The frame joins motor, heater and bowl of a cotton candy machine (100,000 a year); heights are from the table, positions from the spindle axis. It rests at height 71 on a deck with a 72 mm radius opening, under six 2.9 mm screws on radius 84 that also hold a steel shroud; below hang a 38 mm motor (13 × 3 mm boss, 5 mm shaft, four M3 screws on a 25 mm circle), a suppressor and three 5 mm crimps, and above stand heater feet at (±55, ±39), with a reflector between them that has four 24 × 4 mm slots at (±24, ±5). Six 2 mm leads pass up through the frame, four on the +x side and two on the -x side. A bowl resting at height 76.5 on its edge, radii 83.3 to 85.1, locks by a 20° twist of three tabs 1.8 mm thick that start at radius 80.2, while the spindle pulls sideways with 11 N at height 138 and 3,500 rpm, the heater may bring 130 °C, sugary drips fall from above, 1,600 mm² of air must pass, and the mould has no slides.

Heat up to 130 °C and a shaking spindle decide the material: glass-filled, flame-retardant PBT (PBT-GF30 V0), injection moulded. A 2 mm plate of radius 87.5 carries six ribs. They are 6 mm deep outside and reach 16 mm at a ring round the motor, where the bending is greatest; with the plate as its flange, that makes each about 9 times stiffer there.

Three hooks stand 0.25 mm above the bowl's tabs, with a stop beside each and ledges under the bowl's edge. The plate is open beneath every hook, so the core forms its underside and no slide is needed.

Four air windows open 1,610 mm². Dams 3 mm high surround them and the lead holes, and a cap with a 7 mm bore covers the motor's boss, to keep drips on top. The crimps push into slit sockets of 4.8 mm bore, which spring open and grip.

The model, in CadQuery:

```python
"""Frame."""

import math
import cadquery as cq

WALL, DRAFT = 2, 1
DECK_Z = 71
BOSS_D = 6.2
PILOT_L = 10
CLEAR_D = 3.4
FRAME_BOSS_L = 8
FRAME_R, FRAME_Z = 87.5, DECK_Z + WALL
SCREW_R, SCREW_ANGLES = 84, range(30, 360, 60)
RIB_ANGLES, RIB_H, RIB_T = range(30, 360, 60), 6, 1.4
MOTOR_RING_H, GUSSET_R = 16, 50
FRAME_PILOT_D = 2.5  # wider, for glass-filled plastic
AIR_R0, AIR_R1, AIR_HALF, AIR_ANGLES = 23.5, 40, 22, (60, 120, 240, 300)  # none lies under the reflector's slots
LEAD_HOLE_R, LEAD_HOLE_ANGLES, LEAD_HOLE_D = 56, (15, 195), 12
DAM_H, CAP_ROOM_H, CAP_BORE = 3, 3.5, 7
CRIMP_R, CRIMP_ANGLES, CRIMP_D = 52, (-50, -130, 50), 5  # neutral, fused live and earth
SOCKET_D, SOCKET_L, SOCKET_SLIT = CRIMP_D - 0.2, 12, 1.6  # each crimp is pushed into a slit socket
SUPPRESSOR_SCREW = (-12, -55)
HOOKS = 3
HOOK_HALF = 6
HOOK_R0, HOOK_R1, HOOK_POST_T, HOOK_PLAY = 77.5, 82.4, 1.6, 0.25
WINDOW_R0, WINDOW_R1 = HOOK_R0 + HOOK_POST_T, HOOK_R1 + 0.7  # under each hook; the deck's gate scar stands free in one
LEDGE_FROM, LEDGE_TO, STOP_FROM, STOP_TO = 36, 84, 10.3, 13  # degrees from a hook
BOWL_WALL = 1.8
BOWL_Z = 76.5
COLLAR_R = 83.3
HOOK_Z = BOWL_Z + BOWL_WALL + HOOK_PLAY
HOLDER_HALF = 44
HOLDER_FOOT_W = 10
HOLDER_SCREW = (55, HOLDER_HALF - HOLDER_FOOT_W / 2)
HOLDER_SCREWS = [(i * HOLDER_SCREW[0], j * HOLDER_SCREW[1]) for i in (-1, 1) for j in (-1, 1)]
MOTOR_D = 38
MOTOR_BOSS_D = 13
MOTOR_SCREW_R = 12.5
MOTOR_SCREWS = [(MOTOR_SCREW_R * i, MOTOR_SCREW_R * j) for i, j in ((-1, 0), (1, 0), (0, -1), (0, 1))]


def level(z):
    return cq.Workplane("XY", origin=(0, 0, z))


def sector(z, r0, r1, a0, a1):
    """The outline of a piece of a ring between two radii and two angles."""
    inner = polar(r0, (a0, (a0 + a1) / 2, a1))
    outer = polar(r1, (a0, (a0 + a1) / 2, a1))
    return (
        level(z)
        .moveTo(*inner[0])
        .lineTo(*outer[0])
        .threePointArc(outer[1], outer[2])
        .lineTo(*inner[2])
        .threePointArc(inner[1], inner[0])
        .close()
    )


def drafted_sector(z, height, r0, r1, a0, a1, taper):
    """A piece of a ring that stands on z, with all its sides drafted."""
    inset = height * math.tan(math.radians(taper))
    middle, half = (a0 + a1) / 2, (a1 - a0) / 2
    ring = (
        cq.Workplane("XZ")
        .polyline([(r0, z), (r1, z), (r1 - inset, z + height), (r0 + inset, z + height)])
        .close()
        .revolve(360, (0, 0, 0), (0, 1, 0))
        .rotate((0, 0, 0), (0, 0, 1), middle + 180)
    )
    # a leaning wedge, whose two sides both move in by the inset
    corners = [cq.Vector(x, y, z) for x, y in [(0, 0), *polar(2 * r1, (a0, a1))]]
    lean = polar(inset / math.sin(math.radians(half)), (middle,))[0]
    wedge = cq.Solid.extrudeLinear(cq.Wire.makePolygon(corners, close=True), [], cq.Vector(*lean, height))
    return ring.intersect(cq.Workplane(obj=wedge))


def polar(r, angles):
    return [(r * math.cos(math.radians(a)), r * math.sin(math.radians(a))) for a in angles]


def at_hooks(piece):
    """The piece once for each hook."""
    return [piece.rotate((0, 0, 0), (0, 0, 1), i * 360 / HOOKS) for i in range(HOOKS)]


def hook_windows():
    """The room under each bayonet hook, open to the frame's underside."""
    return at_hooks(
        drafted_sector(
            DECK_Z, HOOK_Z - DECK_Z, WINDOW_R0, WINDOW_R1, -HOOK_HALF - 0.5, HOOK_HALF + 0.5, 2 * DRAFT
        )
    )


def frame_openings():
    """The windows for the air and the holes for the leads."""
    height = WALL + DAM_H
    openings = [
        drafted_sector(DECK_Z, height, AIR_R0, AIR_R1, angle - AIR_HALF, angle + AIR_HALF, -DRAFT)
        for angle in AIR_ANGLES
    ]
    top_r = LEAD_HOLE_D / 2 + height * math.tan(math.radians(DRAFT))
    for x, y in polar(LEAD_HOLE_R, LEAD_HOLE_ANGLES):
        openings.append(cq.Workplane(obj=cq.Solid.makeCone(LEAD_HOLE_D / 2, top_r, height, cq.Vector(x, y, DECK_Z))))
    return openings


ring_r, hub_r = math.hypot(*HOLDER_SCREW), MOTOR_D / 2 + 1.5
frame = level(DECK_Z).circle(FRAME_R).extrude(WALL).faces(">Z").edges().chamfer(0.5)

for r, depth in ((ring_r, RIB_H), (hub_r, MOTOR_RING_H)):  # the two rings below the plate
    tip = RIB_T / 2 - depth * math.tan(math.radians(DRAFT))
    ring = (
        cq.Workplane("XZ")
        .polyline([
            (r - RIB_T / 2, DECK_Z),
            (r - tip, DECK_Z - depth),
            (r + tip, DECK_Z - depth),
            (r + RIB_T / 2, DECK_Z),
        ])
        .close()
        .revolve(360, (0, 0, 0), (0, 1, 0))
    )
    frame = frame.union(ring)

ribs = (
    level(DECK_Z)
    .polarArray((ring_r + hub_r) / 2, RIB_ANGLES[0], 360, len(RIB_ANGLES))
    .rect(ring_r - hub_r, RIB_T)
    .extrude(-MOTOR_RING_H, taper=DRAFT)
)
below_ribs = (  # the ribs' sloping lower edge
    cq.Workplane("XZ", origin=(0, 0, DECK_Z))
    .polyline([(hub_r + RIB_T, -MOTOR_RING_H), (FRAME_R, -MOTOR_RING_H), (FRAME_R, -RIB_H), (GUSSET_R, -RIB_H)])
    .close()
    .revolve(360, (0, 0, 0), (0, 1, 0))
)
frame = frame.union(ribs).cut(below_ribs)

bosses = (
    level(DECK_Z)
    .pushPoints([*HOLDER_SCREWS, SUPPRESSOR_SCREW])
    .circle(BOSS_D / 2 + 0.2)
    .extrude(-FRAME_BOSS_L, taper=DRAFT)
)
frame = frame.union(bosses)

crimps = polar(CRIMP_R, CRIMP_ANGLES)
sockets = level(DECK_Z).pushPoints(crimps).circle(SOCKET_D / 2 + RIB_T).extrude(-SOCKET_L, taper=DRAFT)
slit_l, slit_w = (size + 2 * SOCKET_L * math.tan(math.radians(DRAFT)) for size in (2 * SOCKET_D, SOCKET_SLIT))
for size in ((slit_l, slit_w), (slit_w, slit_l)):
    slits = level(DECK_Z - SOCKET_L).pushPoints(crimps).rect(*size).extrude(SOCKET_L, taper=DRAFT)
    sockets = sockets.cut(slits)
frame = frame.union(sockets)

for r0, r1, a0, a1, top in (
    (HOOK_R1 + 0.4, COLLAR_R + BOWL_WALL, LEDGE_FROM, LEDGE_TO, BOWL_Z),  # ledge under the bowl
    (HOOK_R0 + WALL, HOOK_R1, STOP_FROM, STOP_TO, HOOK_Z),  # stop
    (HOOK_R0, HOOK_R1, -HOOK_HALF, HOOK_HALF, HOOK_Z + WALL),  # hook
):
    for piece in at_hooks(drafted_sector(FRAME_Z, top - FRAME_Z, r0, r1, a0, a1, DRAFT)):
        frame = frame.union(piece)
for window in hook_windows():
    frame = frame.cut(window)

# dams and cap
for angle in AIR_ANGLES:
    dam = sector(FRAME_Z, AIR_R0, AIR_R1, angle - AIR_HALF, angle + AIR_HALF).offset2D(RIB_T, "arc").extrude(DAM_H)
    frame = frame.union(dam)
frame = frame.union(
    level(FRAME_Z).pushPoints(polar(LEAD_HOLE_R, LEAD_HOLE_ANGLES)).circle(LEAD_HOLE_D / 2 + RIB_T).extrude(DAM_H)
)
frame = frame.union(level(FRAME_Z).circle(MOTOR_BOSS_D / 2 + WALL).extrude(DAM_H))
for opening in frame_openings():
    frame = frame.cut(opening)

frame = frame.cut(
    cq.Solid.makeCone(MOTOR_BOSS_D / 2 + 0.2, MOTOR_BOSS_D / 2 + 0.1, CAP_ROOM_H, cq.Vector(0, 0, DECK_Z))
)
frame = frame.cut(level(DECK_Z).circle(CAP_BORE / 2).extrude(WALL + DAM_H))
frame = frame.cut(
    level(DECK_Z).pushPoints([*polar(SCREW_R, SCREW_ANGLES), *MOTOR_SCREWS]).circle(CLEAR_D / 2).extrude(WALL)
)
frame = frame.cut(level(DECK_Z).pushPoints(crimps).circle(SOCKET_D / 2).extrude(-SOCKET_L))

pilot_r0, pilot_r1 = FRAME_PILOT_D / 2 - 0.09, FRAME_PILOT_D / 2 + 0.09
for x, y in HOLDER_SCREWS:
    frame = frame.cut(cq.Solid.makeCone(pilot_r0, pilot_r1, PILOT_L, cq.Vector(x, y, FRAME_Z - PILOT_L)))
frame = frame.cut(
    cq.Solid.makeCone(pilot_r1, pilot_r0, PILOT_L, cq.Vector(*SUPPRESSOR_SCREW, FRAME_Z - 1.5 - PILOT_L))
)

result = frame
```
